In a 48 V motor stator, 22 mm long, each of the 24 slots needs insulation between the steel and a coil of enamelled wire wound in place, running at about 80 °C and later soaked in varnish. Each slot runs from 59.7 to 68.7 off the motor's axis, between teeth 7.5 wide at a 15 degree pitch, with 0.4 corner radii, a back of two flats and a 2.2 mouth toward the rotor; a moulded end piece with 1 thick cheeks lies on each end of the stack and must be located by the insulation. At 400 stators a year that makes 9,600.

Aramid paper stands the heat, soaks up varnish and can be creased. At 0.25 it costs only 0.5 of the slot's width. Blanks are cut by laser and creased hot, which needs no die.

The paper follows the slot from lip to lip: 3 along each tooth tip up to the mouth, down both flanks and across the back, with five creases. The lips keep the first turns off the tooth tips and hold the liner in the slot while the wire goes in. Inside radii of 0.3 keep the paper from cracking at the folds.

It is 22.8 long, so 0.4 stands out at each end. That laps the cheeks of the end pieces, closes the path from wire to steel at the edge of the stack, and locates the end pieces.

CAD program (FreeCAD, mm):

```python
"""Large slot liner. Creased paper that lines one slot over the whole stack. About the x axis, from its lower end."""

import math
import FreeCAD as App
import Part
from FreeCAD import Vector

# shaft and rotor
rotor_d = 115
# stator
sheets = 44  # the stack is gauged under the press, to a sheet
tooth_w = 7.5
shoe_t = 1.6
slot_depth = 9
slot_mouth = 2.2

SLOTS = 24
AIR_GAP = 0.6
SHEET_T = 0.5
TOOTH_ANGLE = 360 / SLOTS
LINER_T, LINER_R, LINER_PROUD = 0.25, 0.3, 0.4  # slot paper: its inside radius, and how far it laps each insulator

half_angle = math.radians(TOOTH_ANGLE / 2)
stack_h = sheets * SHEET_T
stator_bore = rotor_d + 2 * AIR_GAP
shoe_r = stator_bore / 2 + shoe_t
back_r = shoe_r + slot_depth
liner_l = stack_h + 2 * LINER_PROUD
liner_lip = (shoe_r * math.sin(half_angle) - slot_mouth / 2) / math.cos(half_angle) - tooth_w / 2


def beside_tooth(r, off=0):
    """A point of the slot about the x axis: r along the tooth at its +y side, and so far off that tooth's flank."""
    return App.Rotation(Vector(0, 0, 1), TOOTH_ANGLE / 2).multVec(Vector(r, -tooth_w / 2 - off, 0))


def slot_back(r):
    return Vector(r / math.cos(half_angle), 0, 0)


def liner_corners(inset):
    """From lip to lip, so far off the slot's walls."""
    side = [beside_tooth(back_r - inset, inset), beside_tooth(shoe_r + inset, inset), beside_tooth(shoe_r + inset, liner_lip)]
    return [Vector(p.x, -p.y, 0) for p in reversed(side)] + [slot_back(back_r - inset)] + side


def rounded(corners, radius):
    """The edges of an open line through the corners, each corner between its ends rounded."""
    edges = []
    start = corners[0]
    for before, corner, after in zip(corners, corners[1:], corners[2:]):
        back = (before - corner).normalize()
        ahead = (after - corner).normalize()
        half = back.getAngle(ahead) / 2
        setback = radius / math.tan(half)
        arc_start = corner + back * setback
        arc_middle = corner + (back + ahead).normalize() * (radius / math.sin(half) - radius)
        arc_end = corner + ahead * setback
        edges.append(Part.LineSegment(start, arc_start).toShape())
        edges.append(Part.Arc(arc_start, arc_middle, arc_end).toShape())
        start = arc_end
    edges.append(Part.LineSegment(start, corners[-1]).toShape())
    return edges


outside, inside = liner_corners(0), liner_corners(LINER_T)
profile = Part.Wire(
    rounded(outside, LINER_R + LINER_T)
    + [Part.LineSegment(outside[-1], inside[-1]).toShape()]
    + rounded(inside[::-1], LINER_R)
    + [Part.LineSegment(inside[0], outside[0]).toShape()]
)
liner = Part.Face(profile).extrude(Vector(0, 0, liner_l))

result = liner
Part.show(result)
```
